In an oil-filled solenoid, the front half of the pressure tube must hold 315 bar and force the magnetic flux to cross the gap between armature and pole instead of going round it. It continues a neck of S355 steel, 18.96 mm outside and 14 mm inside, whose front end is the datum: the 13.6 mm armature slides inside on PTFE rings, the gap lies from 6.4 to 7.5 mm, the pole's O-ring seals on 14 mm between 11 and 14.3, its M16x1 thread runs from 20 to 27.5 and is tightened to 15 N m, and its collar starts at 29.5. Tightening clamps the housing between a disc on the pole, in front of that collar, and a wider collar at the neck's rear end. Neck and tube slide into the housing together through a 19 mm hole, an O-ring of 19 mm bore is pushed over them first, the oil pulls on the joint with 4.85 kN, and 2,000 are made a year.

Flux would take a steel wall round the gap, so this half is 316L, which is non-magnetic and welds to the S355 neck. It is turned, laser-welded through the whole wall, then bored and ground with the neck as one piece, so the armature meets no step. For this the blank has a 1.5 mm register that centres it in the neck and backs the weld. Boring removes it, and the weld's root with it. A 0.5 mm outside chamfer makes room for filler.

The wall is 2.48 mm. 315 bar gives 31.5 x 7 / 2.48 = 89 MPa round it on average. So thick a wall bears more at the bore: 31.5 x (9.48² + 7²) / (9.48² - 7²) = 107 MPa, where 316L yields at 200. Lengthways the thread is weakest: 4.85 kN over 81 mm2 is 60 MPa, before tightening. Fatigue life is still to be tested.

The M16x1 thread is wider than the seal bore, so the pole's O-ring passes it freely, and a taper from 15 to 14 mm then leads the ring in. The length of 29 mm stops 0.5 mm short of the pole's collar. A slight outside taper there helps the other O-ring on.

The model, in build123d:

```python
"""Tube. Non-magnetic, so that the flux crosses the working gap. The pole screws in, M16x1, at 15 N m.
It yields through its whole wall at 700 bar and bursts at 1500. stock: left for grinding after welding; 0 gives the finished tube.
The blank's register centres it in the neck's bore and backs the weld; it is then bored away, and the weld's root with it."""

from math import radians, tan
from build123d import *

FIT = 0.04  # spigots and seal lands
EDGE = 0.3  # broken edges
LEAD_IN, SHORT_LEAD_IN = (0.5, 1.2), (0.3, 0.8)  # across and along, where a seal passes
DRILL_ANGLE = 118
PITCH = 1
RELIEF_W = 2
TUBE_BORE = 14
TUBE_D = 19
TUBE_L, TUBE_THREAD_AT, REGISTER_BORE, REGISTER_L, WELD_EDGE = 29, 19, 12, 1.5, 0.5
POLE_THREAD = 16
UP = (Align.CENTER, Align.CENTER, Align.MIN)


def rod(d, z0, z1, mode=Mode.ADD):
    with Locations((0, 0, z0)):
        Cylinder(d / 2, z1 - z0, align=UP, mode=mode)


def bore(d, z0, z1):
    rod(d, z0, z1, Mode.SUBTRACT)


def threaded_bore(thread, z0, z1):
    """An inside thread with its entry chamfer and run-out, and the lead-in to the seal bore behind them."""
    minor, run_out = thread - PITCH, z0 - RELIEF_W
    bore(thread, z0, z1)
    countersink(thread + 2 * EDGE, z1)
    turned((0, z0), (minor, z0), (minor, run_out), (minor - 4 * LEAD_IN[0], run_out - 2 * LEAD_IN[1]), (0, run_out - 2 * LEAD_IN[1]), mode=Mode.SUBTRACT)


def turned(*corners, mode=Mode.ADD):
    """Revolves a half section, given as (diameter, z)."""
    with BuildSketch(Plane.XZ) as half:
        with BuildLine():
            Polyline([(d / 2, z) for d, z in corners], close=True)
        make_face()
    revolve(half.sketch, Axis.Z, mode=mode)


def drill_point(d, angle=DRILL_ANGLE):
    return d / 2 / tan(radians(angle / 2))


def countersink(d, mouth, angle=90):
    with Locations((0, 0, mouth - drill_point(d, angle))):
        Cone(0, d / 2, drill_point(d, angle), align=UP, mode=Mode.SUBTRACT)


def rim(part, d, z):
    return part.edges().filter_by(GeomType.CIRCLE).filter_by(lambda e: abs(2 * e.radius - d) < 1e-3 and abs(e.arc_center - Vector(0, 0, z)) < 1e-3)


def bevel(part, d, z, across=EDGE, along=None):
    """Chamfers the round edge of diameter d at z."""
    edge = rim(part, d, z)[0]
    face = next(f for f in part.faces().filter_by(Plane.XY) if edge in f.edges())
    chamfer(edge, across, along or across, reference=face)


stock = 0

outside = TUBE_D - FIT + stock
with BuildPart() as p:
    rod(outside, 0, TUBE_L)
    rod(TUBE_BORE - FIT - stock, -REGISTER_L, 0)
    bore(REGISTER_BORE if stock else TUBE_BORE, -REGISTER_L, TUBE_L)
    threaded_bore(POLE_THREAD, TUBE_THREAD_AT, TUBE_L)
    bevel(p, outside, 0, WELD_EDGE)
    bevel(p, outside, TUBE_L, *SHORT_LEAD_IN)

result = p.part
```
